We need the bearing block that hangs the floor wiper's shaft under a mobile robot; 400 a year, one at each end of the shaft. Take the underside of the 4 mm steel base plate as z = 0 and the robot's centre plane as x = 0. The shaft is 16 mm thick and lies across the robot at z = -22. It turns through 22 degrees in a bought flanged plain bush: 18 mm outside, 12 long including a 1 mm flange of 24. The bush goes in from the outer side. The wiper's arm starts at x = 127, and the flange must keep it off the block. The plate's edge runs obliquely behind the shaft's axis, 27 mm away at x = 107 and 17 at x = 125. Stay 25 mm clear of the floor, which is at z = -70. Worst loads are 320 N downward from a jammed tool and 210 N fore and aft from backing into something. Disinfectant drips on it.

The block has to hold a bush 22 mm under a plate and take a few hundred newtons. I mill it from 6061-T6: at 400 a year a die isn't worth its price, and one outline from the side gives both shape and bore.

It is 18 mm thick, so the bush's 11 mm barrel is held over its full length. The outer face stands at x = 125.5; with the 1 mm flange that leaves 0.5 mm to the arm. The 18 mm bore is H7 for a press fit, with a 0.4 mm lead-in on the side where the bush enters.

Two M5 threads from above, 28 mm apart, straddle the bore. The fore-and-aft load makes 210 N × 22 mm = 4.6 N m, or 165 N on a screw, and half the downward load adds 160 N; both are small for M5. The block is 42 mm long, so one corner stands 4 mm past the plate's edge, and it reaches 14 mm below the axis, which leaves 5 mm under the bore and 34 mm to the floor. Its lower corners are cut off by 8 mm. Black anodising guards it against the drips, with the bore masked.

CAD program (FreeCAD, mm):

```python
"""Pivot block.

The origin is on the shaft's axis in the block's outer face (x = 125.5, z = -22 in the brief), with x outward and z up. BASE_Z and PIVOT_Z are heights above the floor.
"""

import FreeCAD as App
import Part
from FreeCAD import Vector

BASE_Z = 70
PIVOT_Z = 48
BLOCK_T = 18
BLOCK_L = 42
BLOCK_LOW = 14
BLOCK_PITCH = 28
BLOCK_THREAD = 10
BUSH_D = 18
PITCH = {3: 0.5, 4: 0.7, 5: 0.8, 6: 1.0, 10: 1.5}
CONE = 0.3  # a drill's point, in diameters
BLOCK_HOLES = [Vector(-BLOCK_T / 2, s * BLOCK_PITCH / 2, BASE_Z - PIVOT_Z) for s in (1, -1)]


def tapped(d, depth):
    """A blind thread down from z = 0; its core hole goes two pitches further."""
    core, end = (d - PITCH[d]) / 2, depth + 2 * PITCH[d]
    point = 2 * CONE * core
    thread = Part.makeCylinder(d / 2, depth, Vector(0, 0, -depth))
    drill = Part.makeCylinder(core, end - depth, Vector(0, 0, -end))
    tip = Part.makeCone(0, core, point, Vector(0, 0, -end - point))
    return thread.multiFuse([drill, tip])


def make_pivot_block():
    height = BASE_Z - PIVOT_Z + BLOCK_LOW
    pivot = Part.makeBox(BLOCK_T, BLOCK_L, height, Vector(-BLOCK_T, -BLOCK_L / 2, -BLOCK_LOW))
    low_edges = [
        e for e in pivot.Edges
        if abs(e.CenterOfMass.z + BLOCK_LOW) < 0.001 and abs(e.Length - BLOCK_T) < 0.001
    ]
    pivot = pivot.makeChamfer(8, low_edges)

    x_axis = Vector(1, 0, 0)
    pivot = pivot.cut(Part.makeCylinder(BUSH_D / 2, BLOCK_T, Vector(-BLOCK_T, 0, 0), x_axis))  # H7
    pivot = pivot.cut(Part.makeCone(BUSH_D / 2, BUSH_D / 2 + 0.4, 0.4, Vector(-0.4, 0, 0), x_axis))

    hole = tapped(5, BLOCK_THREAD)
    for place in BLOCK_HOLES:
        pivot = pivot.cut(hole.translated(place))
    return pivot


result = make_pivot_block()
Part.show(result)
```
